All that is in a robot's screen head hangs on this upright part, between the screen and the computer. Positions are (x,z) in mm from the head's middle at nod-axis height.

- Screen, in front: M3 at (±68,2), (±68,82).
- Front shells: M3 at (±44,−18), (±68,−18), (±90,102.5); 2.2 screws at (±94.8,47), (±94.8,78).
- Rear shell: M3 nuts at (±84,4), (84,86), (−77,107).
- Nod bracket, behind: M3 nuts at (−12,22), (10,22), (−12,37), (10,37).
- Depth camera: M3 at (−16,110), (29,110); its 10×12 plug passes at x=−44, z=110.
- Computer standoffs: (±38.5,50), (±38.5,98); converter's: (38,18), (74,34). All nuts and standoffs have 4.2 shanks.
- Screen ribbon passes at (−52,74).
- A neck shield, 38 wide, swings below z=16.
- Everything mounts on one upright plane, from in front or behind.
- Speakers reach up to z=−21.8 near x ±60.
- A camera barrel, 30 across, passes at (71.5,116.5).
- Two walls of the lower front shell pass at x ±23.5 to ±25, below z=−17.1.
- Loads: 0.9 kg; 5 N press at z=92.
- 200 yearly.

Every neighbour meets the same plane, so a flat plate will do, with no bends. It is 1.5 mm 5052, cut by laser in one pass, which places all the holes relative to each other.

A 5 N press at the screen's top acts 55 mm above the nod bracket's upper screws. Even if only 50 mm of the width resisted, 275 N mm would give about 15 MPa.

The rear shell's nuts, the bracket's nuts and the standoffs are pressed into 4.2 mm holes, so nobody has to hold a nut inside the head. The 2.2 mm side screws get slots, which forgive small errors in the shells' width.

The outline is 193 mm wide. A cut-out 42 mm wide clears the neck shield, and widens to 51.4 mm at its foot for the front shell's two walls. A notch in the top edge, 16 mm wide, passes the depth camera's plug, and from x=52 to 82 that edge drops to z=98 under the camera barrel. The ribbon has an 8 by 30 mm window. A larger window lies at lower left, and two notches below clear the speakers.

The model, in build123d:

```python
"""Chassis. The plate behind the screen that carries all that is in the head. It lies flat, the face toward the screen up: y is the head's z."""

import math
from build123d import *

ADD = Mode.ADD
CUT = Mode.SUBTRACT
CLINCH_D = 4.2
CLEAR_M2 = 2.4
CLEAR_M3 = 3.4
SCREEN_Z = 42
SCREEN_SCREWS = [(x, z) for x in (-68, 68) for z in (-40, 40)]
CHASSIS_T = 1.5
CHASSIS_HALF = 96.5
CHASSIS_Z = (-22, 115)
FACE_BOSSES, BROW_BOSSES = [(x, -18) for x in (68, 44, -44, -68)], [(90, 102.5), (-90, 102.5)]  # the front shells' M3 screws
FACE_POSTS, BROW_POSTS = [[(s * 94.8, z) for s in (1, -1)] for z in (47, 78)]  # the front shells' 2.2 screws, beside the screen
TUB_SCREWS = [(84, 4), (-84, 4), (84, 86), (-77, 107)]
DEPTH_AT = (6.5, 110)
DEPTH_PITCH = 45
DEPTH_SCREWS = [(DEPTH_AT[0] + s * DEPTH_PITCH / 2, DEPTH_AT[1]) for s in (1, -1)]
COMPUTER_AT = (0, 74)
COMPUTER_HOLES = [(x, z) for x in (-38.5, 38.5) for z in (-24, 24)]
CONVERTER_AT, CONVERTER_HOLES = (56, 26), [(-18, -8), (18, 8)]
RIBBON_AT = (-52, 74)
USB_NOTCH = (-52, -36, 103)
SHIELD_HALF = 19
POCKET_X = (23.5, 24.9)
POCKET_Z = (-18.8, -17.4)
CRADLE_SCREWS = [(x, z) for x in (-12, 10) for z in (22, 37)]


def level(z):
    return Plane.XY.offset(z)


def front(y):
    """Seen from the front: x across, z up."""
    return Plane.XZ.offset(-y)


def side(x):
    """Seen from the right: y across, z up."""
    return Plane.YZ.offset(x)


PLANES = {"x": side, "y": front, "z": level}


def shifted(points, by):
    return [(u + by[0], v + by[1]) for u, v in points]


def rounds(axis, points, d, start, end, mode=ADD):
    """Round bosses, or holes, along x, y or z from start to end."""
    with Locations(*[PLANES[axis]((start + end) / 2) * Pos(*p) for p in points]):
        Cylinder(d / 2, abs(end - start), mode=mode)


def head_standoffs():
    return shifted(COMPUTER_HOLES, COMPUTER_AT) + shifted(CONVERTER_HOLES, CONVERTER_AT)


half, (low, top) = CHASSIS_HALF, CHASSIS_Z
shield, pocket, (left, right, floor) = SHIELD_HALF + 2, POCKET_X[1] + 0.8, USB_NOTCH
near, far = FACE_BOSSES[1][0] + 4.5, FACE_BOSSES[0][0] - 4.5  # the speakers' high ends pass between them
foot = [(shield, 16), (shield, POCKET_Z[1] + 1.2), (pocket, POCKET_Z[1] + 1.2), (pocket, low),
        (near, low), (near, low + 6), (far, low + 6), (far, low), (78, low), (half, -5), (half, 105)]
head = [(91, 107.5), (86.5, 107), (82, 98), (52, 98), (52, top), (right, top), (right, floor), (left, floor), (left, top), (-84, top)]
with BuildPart() as chassis:
    with BuildSketch() as outline:
        Polygon(*foot, *head, *[(-x, z) for x, z in foot[::-1]], align=None)
        fillet(outline.vertices(), 2)
        for at, size in ((RIBBON_AT, (8, 30)), ((-54, 27), (44, 28))):
            with Locations(at):
                RectangleRounded(*size, 3, mode=CUT)
        with Locations(*[(x + math.copysign(3, x), z) for x, z in FACE_POSTS + BROW_POSTS]):
            SlotCenterToCenter(6.6, CLEAR_M2 + 0.2, mode=CUT)
    extrude(amount=CHASSIS_T)
    rounds("z", FACE_BOSSES + BROW_BOSSES, CLEAR_M3 + 0.4, 0, CHASSIS_T, CUT)
    rounds("z", DEPTH_SCREWS + shifted(SCREEN_SCREWS, (0, SCREEN_Z)), CLEAR_M3 + 0.2, 0, CHASSIS_T, CUT)
    rounds("z", CRADLE_SCREWS + TUB_SCREWS + head_standoffs(), CLINCH_D, 0, CHASSIS_T, CUT)

result = chassis.part
```
